- Limit a pneumatic actuator's quarter turn by meeting one fixed screw at each end of the travel.
- Datum: the crossing of the level 83 mm bore's axis and the upright pinion axis. x runs along the bore, y to the back, z up.
- Pinion: 18.95 mm square with 4 mm corner radii, from a shoulder at z = 26.5 mm up to 40 mm. A 28 mm thrust washer lies above, its underside at 40.4 mm, and must be carried there.
- Housing: above z = 38 mm the bore opens into a round recess, 30 mm across.
- Screws: M8 with flat 6.4 mm tips, pointing backward at x = ±12 mm, z = 31.5 mm, tips at y = −15 mm. The right one is met when closed, the left one after 90° anticlockwise, seen from above.
- Each takes 11.5 kN at 8 bar (138.5 Nm / 12 mm).
- With the screws out, the pinion must turn freely all round, so that the racks can be meshed.
- Greased, 100,000 cycles, 3,000 a year.

Each screw tip presses on 32 mm², so the cam sees 11.5 kN / 32 mm² = 359 MPa there. Mild steel would dent, so I mill it from 42CrMo4 flat bar. The square hole is broached.

Two ears stand almost opposite each other, with their flat faces at right angles. These lie 15 mm from the axis and run 17 mm out to the side, so a screw tip lands on each over its full width. Only its top 0.2 mm stands above the ear.

The ears are 8 mm high, up to z = 34.5 mm. The bore is 23.1 mm wide there on either side of the pinion axis, and the ears' corners swing at 22.3 mm. They therefore pass all round when the racks are meshed. Ears 10 mm high would meet the bore, which is down to 19.7 mm at that height.

Above them a round hub continues to 13.9 mm and carries the thrust washer. At 28 mm across it turns inside the 30 mm recess and leaves 2.2 mm of wall at the square's corners.

CAD program (build123d, mm):

```python
"""Stop cam, in its closed position. z = 0 is its underside, 26.5 mm above the bore's axis."""

from build123d import *

STANDING = (Align.CENTER, Align.CENTER, Align.MIN)
STOP_X = 12
STOP_CAM_R, STOP_CAM_T, STOP_CAM_H, STOP_SQUARE = 15, 8, 13.9, 19  # its ears clear the bore all round, so that the racks can be meshed


def outline(*corners):
    """A face through the corners (u, v) or (u, v, radius)."""
    with BuildSketch() as face:
        Polygon(*[c[:2] for c in corners], align=None)
        for u, v, r in (c for c in corners if len(c) == 3):
            fillet(face.vertices().sort_by_distance((u, v, 0))[0], r)
    return face.sketch


def stop_cam_outline():
    """Each ear meets one stop screw, a quarter turn apart."""
    r, ear = STOP_CAM_R, STOP_X + 5
    return outline((-r, -r, r), (ear, -r, 1), (ear, ear, ear), (-r, ear, 1))


with BuildPart() as cam:
    with BuildSketch():
        add(stop_cam_outline())
    extrude(amount=STOP_CAM_T)
    Cylinder(STOP_CAM_R - 1, STOP_CAM_H, align=STANDING)
    with BuildSketch():
        RectangleRounded(STOP_SQUARE, STOP_SQUARE, 4)
    extrude(amount=STOP_CAM_H, mode=Mode.SUBTRACT)

result = cam.part
```
